- Floor and both sides of the sealed IP65 body of a tracked washing robot.
- Datum: the glass under the deck's middle; y aft, z up.
- End walls: inner faces at y -344 and 293. They slope under to meet the floor at y -323 and 272. Deck underside: z 103.
- Running gear seats on the outer sides at x ±212. Drive axis y -284, z 50: gearbox pilot 40 and four M5 on a 52 circle, 45 degrees off the vertical; bearing housing, four M5 on a 75 circle at 0, 60, 120 and 180 degrees from aft, upward.
- M6 roller axles: y -171.5, -31.5 and 108.5, z 33.3. M6 stay: y -4, z 62. M5 guide screws: y 189 and 245, z 50.
- M4 tray standoffs at (±154, -162), (±154, -24), (±55, -226), (±120, 45), (±120, 175).
- Belt pull: 700 N at x ±282.
- Clamps 12 mm high pass beneath.
- 300 a year.

Floor and sides are one blank of 5052-H32, 3 mm thick, laser-cut and folded twice into a channel. That leaves no seam along the lowest edges, so only the ends and the deck need sealing welds, and 5052 folds and welds well.

The floor's outer face is 15 above the glass, 3 clear of a clamp. The sides run on past the floor to both end walls, and their lower edges rise at about 30 degrees to follow the walls' slopes.

The belt's 700 N acts 70 mm outside the side: 49 N m, spread over the housing's 75 mm screw circle. Those four holes are 6.4 for clinch nuts, so the screws go in from outside and nobody has to hold a nut in the hull. The pilot hole is 40.3, so the gearbox centres the housing and the sheet doesn't.

All holes are cut flat. The lowest in the sides, for the gearbox's screws, end almost 8 mm above the bends, which have an inside radius of 3. The floor's ten holes of 7.1 take clinched blind standoffs, which keep the floor closed.

The part in CadQuery (millimetres):

```python
"""Hull."""

import math
import cadquery as cq

SIDES = (1, -1)  # left, right
DECK_Z = 105
DECK_T = 2
UNDER = DECK_Z - DECK_T
WALL = 3
HULL_X, HULL_Z = 212, 15  # outer faces of the hull's sides and floor: it clears a module clamp with its screw head
FRONT = -344
REAR = 293
BEVEL_RUN, BEVEL_RISE = 21, 12  # bow and stern slope up from the floor at 30 degrees
KNUCKLE = HULL_Z + WALL + BEVEL_RISE
AXLE_Z = 50
T10 = 10
T10_LAND = 0.925
T10_TOOTH = 2.5
BELT_TEETH, PULLEY_TEETH = 125, 24
PITCH_R = PULLEY_TEETH * T10 / (2 * math.pi)
WHEELBASE = (BELT_TEETH - PULLEY_TEETH) * T10 / 2
DRIVE_Y = -284
IDLER_Y = DRIVE_Y + WHEELBASE
ROLLER_D = 36
ROLLER_Z = round(AXLE_Z - PITCH_R + T10_LAND + T10_TOOTH + ROLLER_D / 2, 1) + 0.1
ROLLER_Y = [DRIVE_Y + WHEELBASE / 2 + k * 140 for k in (-1, 0, 1)]
STAY = (-4, 62)
GUIDE_SCREW = 28
GUIDE_Y = IDLER_Y - 4
GEAR_PILOT = 40
GEAR_PCD = 52
SEAL_FLANGE_PCD = 75
TRAY_FEET = [(x, y) for x in (-154, 154) for y in (-162, -24)] + [(-55, -226), (55, -226)]
BATTERY_Y = 110
BATTERY_FEET = [(x, BATTERY_Y + y) for x in (-120, 120) for y in (-65, 65)]
CLEAR = {3: 3.4, 4: 4.5, 5: 5.5, 6: 6.6, 8: 9}
CLINCH = {4: (5.4, 7.9), 5: (6.4, 8.7)}  # hole, body
STANDOFF = {3: 4.2, 4: 7.1}


def polar(centre, r, degrees):
    return centre[0] + r * math.cos(math.radians(degrees)), centre[1] + r * math.sin(math.radians(degrees))


def square_of(centre, pcd, first=45):
    return [polar(centre, pcd / 2, first + 90 * k) for k in range(4)]


FLANGE_ANGLES = (0, 60, 120, 180)
FLANGE_SCREWS = [polar((DRIVE_Y, AXLE_Z), SEAL_FLANGE_PCD / 2, a) for a in FLANGE_ANGLES]
GEAR_SCREWS = square_of((DRIVE_Y, AXLE_Z), GEAR_PCD)
GUIDE_SCREWS = [(GUIDE_Y + s * GUIDE_SCREW, AXLE_Z) for s in SIDES]
AXLE_SCREWS = [(y, ROLLER_Z) for y in ROLLER_Y]

# folded floor and sides, with inside bend radius WALL
length = REAR - FRONT - 2 * BEVEL_RUN
inside = (
    cq.Workplane("XY", origin=(0, FRONT + BEVEL_RUN, HULL_Z + WALL))
    .box(2 * (HULL_X - WALL), length, UNDER - HULL_Z - WALL, centered=(True, False, False))
    .edges("|Y and <Z")
    .fillet(WALL)
)
hull = (
    cq.Workplane("XY", origin=(0, FRONT + BEVEL_RUN, HULL_Z))
    .box(2 * HULL_X, length, UNDER - HULL_Z, centered=(True, False, False))
    .edges("|Y and <Z")
    .fillet(2 * WALL)
    .cut(inside)
)

foot, low = BEVEL_RUN * (1 - WALL / BEVEL_RISE), HULL_Z + 2 * WALL  # the slopes end above the bends; the weld fills these reliefs
side = (
    cq.Workplane("YZ", origin=(HULL_X - WALL, 0, 0))
    .polyline([(FRONT, UNDER), (FRONT, KNUCKLE), (FRONT + foot, low), (REAR - foot, low), (REAR, KNUCKLE), (REAR, UNDER)])
    .close()
    .extrude(WALL)
    .edges("|X")
    .edges(">>Z[1]")
    .fillet(WALL)
)
hull = hull.union(side).union(side.mirror("YZ"))

side_holes = (
    cq.Workplane("YZ")
    .pushPoints([(DRIVE_Y, AXLE_Z)])
    .circle((GEAR_PILOT + 0.3) / 2)
    .pushPoints(GEAR_SCREWS + GUIDE_SCREWS)
    .circle(CLEAR[5] / 2)
    .pushPoints(FLANGE_SCREWS)
    .circle(CLINCH[5][0] / 2)
    .pushPoints(AXLE_SCREWS + [STAY])
    .circle(CLEAR[6] / 2)
    .extrude(HULL_X, both=True)
)
floor_holes = (
    cq.Workplane("XY", origin=(0, 0, HULL_Z))
    .pushPoints(TRAY_FEET + BATTERY_FEET)
    .circle(STANDOFF[4] / 2)
    .extrude(WALL)
)

result = hull.cut(side_holes).cut(floor_holes)
```
